A small servo motor drives a robot's forearm joint by a toothed belt. Design the part that mounts the motor in its housing and lets a fitter tension the belt.

Datum: the motor's axis with the belt taut; x points away from the driven pulley, whose axis is at x −122.35 mm.

- Motor: 60 mm square, with a 50 mm pilot 2.5 mm high and M5 screws on a 70 mm circle, at 45° to x. Its flange is 7 mm thick and the screws are 12 mm long, put in from the motor's side.
- The middle of the motor's pulley runs 11.75 mm ahead of the motor's face.
- Housing: three bosses with M6 threads at (−22, 52), (41, 0) and (−22, −52). Their faces lie 6.75 mm behind the belt's middle.
- The motor must move 2 mm either way along x.
- A fixed drum of 79 mm radius surrounds the driven axis.
- Peak belt pull is about 150 N, besides its tension.
- Dry room, 400 a year.

The belt line sets the thickness: 11.75 − 6.75 = 5 mm between bosses and motor. A flat 5 mm plate of S235 gives that directly, laser-cut, tapped and zinc-plated.

The motor's pilot sits in a 50.3 mm hole. Its screws come from behind with 12 − 7 = 5 mm left for thread, so I tap the plate M5 right through. That is one diameter of thread in steel, and no nuts are needed.

The three M6 screws pass through slots 6.6 mm wide, with 4 mm of travel along x. They lie on the bosses when the belt is taut, so there are 2 mm each way to slacken or tighten it.

The outline is a blunt triangle round the slots and the motor's screws, with at least 5 mm of metal outside every opening. It ends at x −34. At full slack that becomes −36, and the drum begins at −43.

The part in OpenSCAD (millimetres):

```openscad
// J4 motor plate.

$fn = 96;

CLEAR_6 = 6.6; // ISO 273 medium
PLATE = 5;
MOTOR_CIRCLE = 70;
MOTOR_SCREW = 5;
SLOT_TRAVEL = 4; // the motor slides in slots, and its belt is taut in their middle
PLATE_HOLE = 50.3;
J4_PLATE_SLOTS = [[-22, 52], [41, 0], [-22, -52]]; // from the motor's axis, with x away from the driven pulley; all three bosses stand outside the belt's loop
J4_PLATE = [ // x, y, corner radius
    [-34, 62, 8], [-34, -62, 8], [-10, -62, 8], [34, -30, 6],
    [52, -8, 6], [52, 8, 6], [34, 30, 6], [-10, 62, 8]
];

function xy(p) = [p[0], p[1]];
function unit(v) = v / norm(v);

// The arc that rounds corner p, between its neighbours a and b, anticlockwise.
function corner(a, p, b, steps = 24) =
    let (
        d0 = unit(xy(p) - xy(a)),
        d1 = unit(xy(b) - xy(p)),
        r = p[2],
        bend = acos(d0 * d1),
        centre = xy(p) - d0 * r * tan(bend / 2) + r * [-d0[1], d0[0]],
        start = atan2(d0[1], d0[0]) - 90
    )
    [for (k = [0 : steps]) centre + r * [cos(start + bend * k / steps), sin(start + bend * k / steps)]];

module outline(points) {
    n = len(points);
    polygon([
        for (i = [0 : n - 1])
            each corner(points[(i + n - 1) % n], points[i], points[(i + 1) % n])
    ]);
}

module slot(d) {
    hull()
        for (x = [-SLOT_TRAVEL / 2, SLOT_TRAVEL / 2])
            translate([x, 0])
                circle(d = d);
}

linear_extrude(height = PLATE)
    difference() {
        outline(J4_PLATE);

        circle(d = PLATE_HOLE, $fn = 192);

        for (angle = [45 : 90 : 315])
            rotate(angle)
                translate([MOTOR_CIRCLE / 2, 0])
                    circle(d = MOTOR_SCREW);

        for (at = J4_PLATE_SLOTS)
            translate(at)
                slot(CLEAR_6);
    }
```
